- Carries torque from a servo inside a boat's deck, through the deck wall, to the hinge of a bait tray outside. Water must not follow it in.
- Datum: the outer face of the servo's disc. The disc is 20 mm across and 3 mm thick, with M3 threads on a 7 mm radius. A screw head, 5.7 mm across and 1.65 mm high, stands at its centre.
- The shaft runs in a fixed brass bush with an 8 mm bore, from 6.6 to 17.6 mm.
- A hinge block with a 6 mm bore begins at 27.4 mm and takes 10 mm of shaft. Its M4 set screw presses at 33.4 mm. The shaft also locates the block lengthwise.
- Room round the disc is 23 mm across.
- Torque: 0.55 N m working, 1.8 N m at stall. Travel is 110°, a few strokes a trip.
- 400 a year.

Servo and bush both try to centre this shaft, so the flange must run true. Its rim reaches 2 mm over the disc with 0.02 mm of play, well within the journal's 0.08 mm in the bush. The rim is 22 mm across, which leaves 0.5 mm all round. Two screws hold the flange to the disc, and a 6 mm pocket clears the centre screw's head.

The journal is 7.92 mm. A groove from 12 to 14 mm, inside the bush, holds an O-ring of 1.5 mm cord. With a 5.6 mm root the room is 1.2 mm, a squeeze of a fifth.

At 27.3 mm a shoulder stops the hinge block. The 5.96 mm end beyond it has a flat for the set screw.

The flat is the weakest place, 5.48 mm across: 16 × 1800 / (π × 5.48³) = 56 MPa at stall. Stainless 303 turns well and stands lake water. A centre hole supports the end while the journal is turned.

CAD program (FreeCAD, mm):

```python
"""Drive shaft. Piloted on the rim of the servo's disc horn, whose face lies at z = 0; it runs through the wall into the front hinge block"""

import math
import FreeCAD as App
import Part
from FreeCAD import Vector

def tan(degrees):
    return math.tan(math.radians(degrees))


DRAFT = 3
WALL = 2
CLEAR = {3: 3.4, 4: 4.5}
FLAT, LEAD_IN = 0.5, 0.3  # flats under set screws, chamfers of bores
DECK_Z = 200
RECESS_Y = (82, 318)
SERVO_EAR_T = 2.5
HORN_TOP = 16.9
DISC_D = 20
DISC_HOLE_R = 7
HINGE_Z = 158
HOPPER_Y = sum(RECESS_Y) / 2
ROD_D, ROD_PLAY, ROD_FLAT, BLOCK_SEAT = 6, 0.04, 9, 10  # the hinge block's bore, the shaft's play in it, the flat's length, and how far the shaft goes in
BLOCK_Y = 92
BLOCK_W = 24
BLOCK_END = BLOCK_Y + BLOCK_W / 2 + 0.1  # to the drive shaft's shoulder, which locates the hopper
HINGE_WALL = RECESS_Y[1] - HOPPER_Y - (DECK_Z - HINGE_Z) * tan(DRAFT)  # from the hopper's middle to either end wall
DRIVE_Y = HOPPER_Y + HINGE_WALL + WALL / math.cos(math.radians(DRAFT))
MOUNT_H = 28
JOURNAL_D = 8
JOURNAL_PLAY = 0.08
DRIVE_FLANGE_D, DRIVE_FLANGE_T, DRIVE_RECESS, CENTRE_HOLE = 22, 3, (6, 2), 2
PILOT_L = 2
PILOT_PLAY = 0.02
DRIVE_SERVO_Z = -MOUNT_H - SERVO_EAR_T
DRIVE_SHAFT_Z = DRIVE_SERVO_Z + HORN_TOP
JOURNAL_END = round(DRIVE_Y - HOPPER_Y - BLOCK_END - DRIVE_SHAFT_Z, 1)
DRIVE_GROOVE = (5.6, 2, 12)


def turned(*profile):
    """The solid of a closed (radius, z) profile about z."""
    points = [Vector(r, 0, z) for r, z in profile]
    face = Part.Face(Part.makePolygon(points + points[:1]))
    return face.revolve(Vector(0, 0, 0), Vector(0, 0, 1), 360)


journal, end, tip = (JOURNAL_D - JOURNAL_PLAY) / 2, (ROD_D - ROD_PLAY) / 2, JOURNAL_END + BLOCK_SEAT
(root, wide, start), (pocket, deep) = DRIVE_GROOVE, DRIVE_RECESS
pilot, flange = (DISC_D + PILOT_PLAY) / 2, DRIVE_FLANGE_D / 2
shaft = turned((0, deep), (pocket / 2, deep), (pocket / 2, 0), (pilot, 0), (pilot, LEAD_IN - PILOT_L), (pilot + LEAD_IN, -PILOT_L),
               (flange, -PILOT_L), (flange, DRIVE_FLANGE_T), (journal, DRIVE_FLANGE_T),
               (journal, start), (root / 2, start), (root / 2, start + wide), (journal, start + wide), (journal, JOURNAL_END - 0.4),
               (journal - 0.4, JOURNAL_END), (end, JOURNAL_END), (end, tip - 0.4), (end - 0.4, tip),
               (CENTRE_HOLE / 2, tip), (0, tip - CENTRE_HOLE / 2 / tan(30)))
for y in (DISC_HOLE_R, -DISC_HOLE_R):
    shaft = shaft.cut(Part.makeCylinder(CLEAR[3] / 2, DRIVE_FLANGE_T, Vector(0, y, 0)))
shaft = shaft.cut(Part.makeBox(ROD_D, ROD_D, ROD_FLAT, Vector(ROD_D / 2 - FLAT, -ROD_D / 2, tip - ROD_FLAT)))

result = shaft
Part.show(result)
```
